This piece carries a folding sight post on a rifle's tang; 400 a year. Datum: under the pivot, 0.7 mm below the tang's crown; x forward, z up.

- Tang: 25 mm radius across. Screws of 4.83 mm, 82-degree heads up to 7.3 mm, at x = -20.6 and 17.5.
- Pivot: z = 8.1, across the tang.
- Post: knuckle 6.3 mm wide plus 0.1 mm play on the near side, radius 6.2 mm. Raised, it leans 18 degrees forward, and its toe lands on an arc of 20 mm radius, lowest at z = 1.6. Its shoulders clear 6.2 mm round the pivot and, in front, 4.8 mm up the post.
- Folded back 104.5 degrees, its 11 mm socket rests at z = 3.4, up to 14.5 mm from the pivot.
- Bolt: outer faces 12.7 mm apart; 6.96 mm journal on the near side, 4.05 mm square, aligned with the post, on the far side. Its 9.6 mm ball head is centred 2.4 mm outside the near face.

A knock gives 2.5 N m at the pivot. Length limit 56 mm. Wet use, oiled.

The strip has to bed on a round tang, stop the post and hold the bolt from turning. I mill it from mild steel flat bar: a casting would still need its bores, gap and screw seats cut.

It is 50.2 mm long and 12.7 mm wide, crowned to 3.8 mm. The underside is hollowed to 25 mm radius. Screw holes are 5.1 mm, with 7.5 mm seats sunk to z = 2.7.

The gap between the ears is 6.4 mm, set 0.05 mm toward the near side, so that the knuckle is central when it lies against the far ear. Its floor is the 20 mm arc. Only 0.9 mm is left under the pivot, but the toe lands further forward, where it is thicker, and the tang backs it.

The near ear is bored 7 mm and countersunk to 10 mm, which clears the ball head. The far ear gets a 4.1 mm broached square, turned 18 degrees. Horns rise in front of the ears beside the toe. A flat at z = 3.4 receives the folded socket. The whole piece is blackened.

The part in OpenSCAD (millimetres):

```openscad
// Base.

$fn = 96;
FINE = 360;  // facets of the large radii
eps = 0.01;

LEAN = 18;  // the slope of the tang
BASE_W = 12.7;
BASE_REAR = -26.7;
BASE_FRONT = 23.5;
END_BOW = 0.7;
CORNER_R = 0.6;
END_BEVEL = 1.8;
END_DROP = 0.6;
CROWN_H = 3.8;
CROWN_R = 8.5;
BLEND_R = 3;
SHELF_H = 3.4;
SHELF_REAR = -7.6;
SHELF_FRONT = 9;
FLAT_REAR = -14.7;  // room for the folded post
FLAT_FRONT = 11.7;
TANG_R = 25;  // hollow that beds on the tang
TANG_RISE = 0.7;
REAR_HOLE = -20.6;
HOLE_PITCH = 38.1;
HOLES = [REAR_HOLE, REAR_HOLE + HOLE_PITCH];
HOLE_D = 5.1;  // for the rifle's own small-headed No. 10 tang screws
RECESS_D = 7.5;
RECESS_Z = 2.7;
RECESS_ANGLE = 82;
PIVOT_H = 8.1;
EAR_R = 6.2;
EAR_GAP = 6.4;
EAR_CHAMFER = 0.3;
SEAT_D = 10;
EAR_RAKE = 14;  // overhang of the ears' rear and front
HORN_RAKE = 8;
HORN_H = 4.8;  // the horns flank the knuckle's toe; measured along and across the post
HORN_TIP = 6.3;
HORN_R = 2.2;
GAP_FLOOR = 1.6;
GAP_R = 20;
BORE_D = 7;
SQUARE_HOLE = 4.1;  // a square hole in the far ear keys the bolt
SQUARE_R = 0.5;
EAR_PLAY = 0.1;  // all on the near side: a wave washer holds the knuckle flat against the far ear

function about_pivot(x, y, angle) = [
    x * cos(angle) - y * sin(angle),
    PIVOT_H + x * sin(angle) + y * cos(angle)
];

// The ear below its round top, with its horn, seen from the side.
// The inset moves only the rear and the top of the horn.
function ear_web(inset = 0) =
    let (
        foot = SHELF_H - 1,  // sunk into the base
        root = about_pivot(0, HORN_H - inset, -LEAN),
        tip = about_pivot(HORN_TIP + inset * tan(LEAN - HORN_RAKE), HORN_H - inset, -LEAN),
        back = about_pivot(-EAR_R + inset, 0, EAR_RAKE)
    )
    [
        back,
        [back[0] + (back[1] - foot) * tan(EAR_RAKE), foot],
        [tip[0] - (tip[1] - foot) * tan(HORN_RAKE), foot],
        tip,
        root
    ];

// Fills the corner between the round top and the horn.
module horn_fillet() {
    centre = [
        sqrt(pow(EAR_R + HORN_R, 2) - pow(HORN_H + HORN_R, 2)),
        HORN_H + HORN_R
    ];
    difference() {
        linear_extrude(BASE_W, center = true)
            polygon([[0, 0], [centre[0], 0], centre]);
        translate([centre[0], centre[1], 0]) {
            cylinder(r = HORN_R, h = BASE_W + 2 * eps, center = true);
            for (side = [0, 1])
                mirror([0, 0, side])
                    translate([0, 0, BASE_W / 2 - EAR_CHAMFER])
                        cylinder(r1 = HORN_R, r2 = HORN_R + EAR_CHAMFER + eps, h = EAR_CHAMFER + eps);
        }
    }
}

module ears() {
    rotate([90, 0, 0]) {
        translate([0, PIVOT_H, 0])
            hull() {
                cylinder(r = EAR_R, h = BASE_W - 2 * EAR_CHAMFER, center = true);
                cylinder(r = EAR_R - EAR_CHAMFER, h = BASE_W, center = true);
            }
        hull() {
            linear_extrude(BASE_W - 2 * EAR_CHAMFER, center = true)
                polygon(ear_web());
            linear_extrude(BASE_W, center = true)
                polygon(ear_web(EAR_CHAMFER));
        }
        translate([0, PIVOT_H, 0])
            rotate(-LEAN)
                horn_fillet();
    }
}

module blank() {
    end_r = (pow(BASE_W / 2, 2) + pow(END_BOW, 2)) / (2 * END_BOW);
    linear_extrude(CROWN_H + 1)
        offset(r = CORNER_R)
            offset(delta = -CORNER_R)
                intersection() {
                    translate([BASE_REAR - 1, -BASE_W / 2])
                        square([BASE_FRONT - BASE_REAR + 2, BASE_W]);
                    translate([BASE_FRONT - end_r, 0])
                        circle(r = end_r, $fn = FINE);
                    translate([BASE_REAR + end_r, 0])
                        circle(r = end_r, $fn = FINE);
                }
}

// crown, bevelled at the ends and running out toward the ears
module crown(shelf, end, way) {
    translate([0, 0, CROWN_H - CROWN_R])
        rotate([0, 90, 0])
            rotate_extrude($fn = FINE)
                polygon(concat(
                    [[CROWN_R, end - way * END_BEVEL]],
                    [for (i = [0 : 24])
                        let (a = i * 90 / 24)
                        [CROWN_R + BLEND_R * (1 - cos(a)), shelf + way * BLEND_R * (1 - sin(a))]],
                    [
                        [CROWN_R + BLEND_R, end + way * END_BEVEL],
                        [CROWN_R - 2 * END_DROP, end + way * END_BEVEL]
                    ]
                ));
}

module flat() {
    hull()
        for (x = [FLAT_REAR, FLAT_FRONT])
            translate([x, 0, SHELF_H + BLEND_R])
                rotate([90, 0, 0])
                    cylinder(r = BLEND_R, h = 2 * BASE_W, center = true);
}

module gap() {
    translate([0, (EAR_GAP - EAR_PLAY) / 2, GAP_FLOOR + GAP_R])
        rotate([90, 0, 0])
            cylinder(r = GAP_R, h = EAR_GAP, $fn = FINE);
}

module tang() {
    translate([BASE_REAR - 1, 0, TANG_RISE - TANG_R])
        rotate([0, 90, 0])
            cylinder(r = TANG_R, h = BASE_FRONT - BASE_REAR + 2, $fn = FINE);
}

module screw() {
    sink = (RECESS_D - HOLE_D) / 2 / tan(RECESS_ANGLE / 2);
    rotate_extrude()
        polygon([
            [0, -1],
            [HOLE_D / 2, -1],
            [HOLE_D / 2, RECESS_Z - sink],
            [RECESS_D / 2, RECESS_Z],
            [RECESS_D / 2, RECESS_Z + BASE_W],
            [0, RECESS_Z + BASE_W]
        ]);
}

module bore() {
    translate([0, -BASE_W / 2, PIVOT_H])
        rotate([-90, 0, 0]) {
            cylinder(d = BORE_D, h = BASE_W / 2);
            translate([0, 0, -eps])
                cylinder(d1 = SEAT_D + 2 * eps, d2 = BORE_D, h = (SEAT_D - BORE_D) / 2 + eps);
        }
}

module square_hole() {
    translate([0, BASE_W, PIVOT_H])
        rotate([90, 0, 0])
            rotate(-LEAN)
                linear_extrude(BASE_W)
                    offset(r = SQUARE_R)
                        square(SQUARE_HOLE - 2 * SQUARE_R, center = true);
}

difference() {
    union() {
        difference() {
            blank();
            crown(SHELF_FRONT, BASE_FRONT, 1);
            crown(SHELF_REAR, BASE_REAR, -1);
            flat();
        }
        ears();
    }
    gap();
    tang();
    for (x = HOLES)
        translate([x, 0, 0])
            screw();
    bore();
    square_hole();
}
```
